- A lamp housing on the right side of a toy car's nose, and part of its looks.
- It sits on a round seat of 13 mm radius, which stands 1.5 mm out from the end of a shoulder. Two pockets, 1.5 mm deep, leave a bar 7.4 mm wide across the seat, along X. Datum: the centre of the seat's face; X along a line that falls 25 degrees toward the front; outward positive.
- In the face: a pilot for a 2.3 mm screw at the centre, and 4.2 mm holes at X -7 and X 7. The lamp's wires come out of the front one, which must stay free.
- The shoulder has a radius of 17.5 mm. Ahead of it the nose's side lies 10.1 mm further in than the seat at its widest, which is 16.8 mm below the datum, and leans in by 7 degrees above that and by 6 below. The pod comes down past that line with the nose's upper shell. No wide gap should show there.
- It holds a 3 mm LED behind a smoked strip, 36.6 x 5.2 x 1.2 mm with round ends, which is cemented in.
- No screw head should be seen.
- It takes side falls: 575 g from 0.75 m. Dry use.
- 100,000 a year.

The strip can hide the screw, so I lay its pocket over the centre of the shoulder. One screw goes in through the pocket's floor, and the strip is cemented over it afterwards. A single screw would let the pod turn, so a 4 mm peg enters the rear hole. The front hole is left to the wires.

The body is a capsule about 52 mm long and 20 wide, with a low swell on top, which stands 11 mm out from the seat. Its outer edge is rounded by 6.2 mm, so that a side fall doesn't meet a corner. The wall is 1.8 mm, in green ABS, coloured through so that scratches hardly show. Ahead of the shoulder a skirt reaches 9.8 mm further in and ends 0.3 mm from the nose's side where that is widest. The nose's side leans away above that line, and from a straight end the gap would open to about 3 mm at the skirt's top, which is too wide. So the skirt's end leans with the nose's side above its widest line, by 7 degrees, which makes it 2.8 mm longer at the top and keeps the gap at 0.3 mm. Below that line it stays straight, to pass the nose's widest part as the pod comes down; the gap there reaches 1 mm.

Inside, a socket bored 3.1 mm holds the LED 18 mm along the pod, behind the strip. Body, peg, post and socket all run along one direction, so the mould opens straight. A solid peg would be over 4 mm thick where it meets the 1.8 mm wall, and a sink mark would show on the pod's rear end. So a 2.4 mm hole runs from the peg's tip down to the wall, and its end follows the wall's inner face, 10 to 12 mm deep. That leaves the peg 0.8 to 1.1 mm thick round the hole, and the wall 1.8 mm at its end. Toward the rear the peg touches the pod's wall, and up to 2.6 mm remain between the hole and the outside; the first mouldings are to be looked at for a faint mark there. Falls are to be tested.

CAD program (CadQuery, mm):

```python
"""Right pod, mirrored from the left one.

The origin lies on the nose's hinge, with X toward the front, Y to the left and Z up, the nose held level.
The brief's datum is at (25, -41.5, 20.8), and its outward is -Y.
"""

import math
import cadquery as cq

WALL, DRAFT, PIN_DRAFT = 1.8, 1, 0.6
CLEAR_D = 2.6
WELL_D = 7.4
WELL_BORE = 5
WELL_FLOOR = 1.6
SHOULDER_Y = 40
SHOULDER_FACE = 41.5
PEG_X = 7
PEG_D = 4
PEG_BORE = 2.4  # cores the peg, against a sink mark
NOSE_SHOULDER = (25, 20.8)
NOSE_SEAM, NOSE_LEAN = 4, 7  # height at which the nose's side is widest, and its lean above that
POD_SLANT = 25
POD_PLAN = [(-10.8, -10), (41, -10), (41, 8.8), (16, 13.2), (7, 10), (-10.8, 10)]
POD_END_R, POD_BROW_R = 9.9, 14  # corners at the plan's two ends, and the two between them
POD_DRAFT = 4
POD_Y, POD_SKIRT, POD_ROUND = 52.6, (43.4, 31.7), 6.2
WINDOW, WINDOW_T, LAMP_X, LAMP_Y = (-2.6, 34, 5.2), 1.2, 18, 46.8


def tan(degrees):
    return math.tan(math.radians(degrees))


# The pod's frame: x along its centre line, y up across it, z outward
POD = cq.Plane(
    origin=(NOSE_SHOULDER[0], 0, NOSE_SHOULDER[1]),
    xDir=(math.cos(math.radians(POD_SLANT)), 0, -math.sin(math.radians(POD_SLANT))),
    normal=(0, -1, 0),
)


def turned(profile, x, y):
    """A revolve of corners (radius, height) about an outward axis, from a point on the pod's centre line."""
    plane = cq.Plane(origin=POD.toWorldCoords((x, 0, y)), xDir=(1, 0, 0), normal=(0, 0, -1))
    return cq.Workplane(plane).polyline(profile).close().revolve(360, (0, 0, 0), (0, 1, 0))


def rod(x, y, d, length, lean=0):
    """A cylinder outward from a point on the pod's centre line, which leans in toward its far end."""
    return turned([(0, 0), (d / 2, 0), (d / 2 - length * tan(lean), length), (0, length)], x, y)


def well_hole(x, y, depth):
    """A screw's way through a hollow post: a clearance hole in its floor, then a wider bore for the head."""
    r, bore = CLEAR_D / 2, WELL_BORE / 2
    return turned(
        [(0, 0), (r, 0), (r, WELL_FLOOR), (bore, WELL_FLOOR), (bore + depth * tan(PIN_DRAFT), depth), (0, depth)], x, y
    )


def pod_plan():
    plan = cq.Wire.makePolygon([cq.Vector(x, y, 0) for x, y in POD_PLAN], close=True)
    plan = plan.fillet2D(POD_BROW_R, [v for v in plan.Vertices() if 0 < v.X < 20])
    return plan.fillet2D(POD_END_R, [v for v in plan.Vertices() if v.X < -10.7 or v.X > 40.9])


def pod_body(inset=0.0):
    """The pod's capsule, moved in by inset. It has the plan's size at the shoulder's face."""
    base = POD_SKIRT[1] - 4 - bool(inset)  # nose_side() trims the skirt's end
    grow = (SHOULDER_FACE - base) * tan(POD_DRAFT) - inset
    wp = cq.Workplane(POD).workplane(offset=base)
    return (
        wp.add(pod_plan().moved(wp.plane.location))
        .toPending()
        .offset2D(grow)
        .extrude(POD_Y - inset - base, taper=POD_DRAFT)
        .faces("<Y")
        .edges()
        .fillet(POD_ROUND - inset)
    )


def window(y, depth, grow=0.0, taper=0):
    """The window's slot, from y inward."""
    x0, x1, w = WINDOW
    return (
        cq.Workplane(POD)
        .workplane(offset=y)
        .center((x0 + x1) / 2, 0)
        .slot2D(x1 - x0 + 2 * grow, w + 2 * grow)
        .extrude(-depth, taper=taper)
    )


def pod_step():
    """What the shoulder takes of the pod's skirt."""
    x, y = POD_SKIRT[0], SHOULDER_FACE
    return (
        cq.Workplane("XY", origin=(0, 0, -30))
        .polyline([(-20, -20), (x + (y - 20) * tan(2), -20), (x, -y), (-20, -y)])
        .close()
        .extrude(90)
    )


def nose_side():
    """What the nose's side takes of the pod's skirt: the end leans with it above its widest line, and is straight below."""
    y = POD_SKIRT[1]
    return (
        cq.Workplane("YZ", origin=(30, 0, 0))
        .polyline([(-10, -10), (-y, -10), (-y, NOSE_SEAM), (-y + (40 - NOSE_SEAM) * tan(NOSE_LEAN), 40), (-10, 40)])
        .close()
        .extrude(50)
    )


face = SHOULDER_FACE
cavity = pod_body(WALL)

part = pod_body().cut(cavity).cut(pod_step()).cut(nose_side())

part = part.union(window(POD_Y - 1, WINDOW_T + 0.4, 1.3, DRAFT))  # floor of the window
part = part.union(rod(0, face, WELL_D, POD_Y - face - 1.5, -PIN_DRAFT))
part = part.union(rod(LAMP_X, LAMP_Y, 5.4, POD_Y - LAMP_Y - 1.5, -DRAFT))  # lamp socket

peg = [
    (0, SHOULDER_Y - 1.7),
    (PEG_D / 2 - 0.3, SHOULDER_Y - 1.7),
    (PEG_D / 2, SHOULDER_Y - 1.4),
    (PEG_D / 2, SHOULDER_Y + 0.5),
    (PEG_D / 2 + 0.2, POD_Y),
    (0, POD_Y),
]
part = part.union(turned(peg, -PEG_X, 0).intersect(pod_body(WALL / 2)))
part = part.cut(rod(-PEG_X, SHOULDER_Y - 2, PEG_BORE, 14, PIN_DRAFT).intersect(cavity))  # ends at the wall's inner face

part = part.cut(window(POD_Y + 1, WINDOW_T + 1, 0.1))
part = part.cut(well_hole(0, face, POD_Y - face))
part = part.cut(rod(LAMP_X, LAMP_Y, 3.1, POD_Y - LAMP_Y))

result = part
```
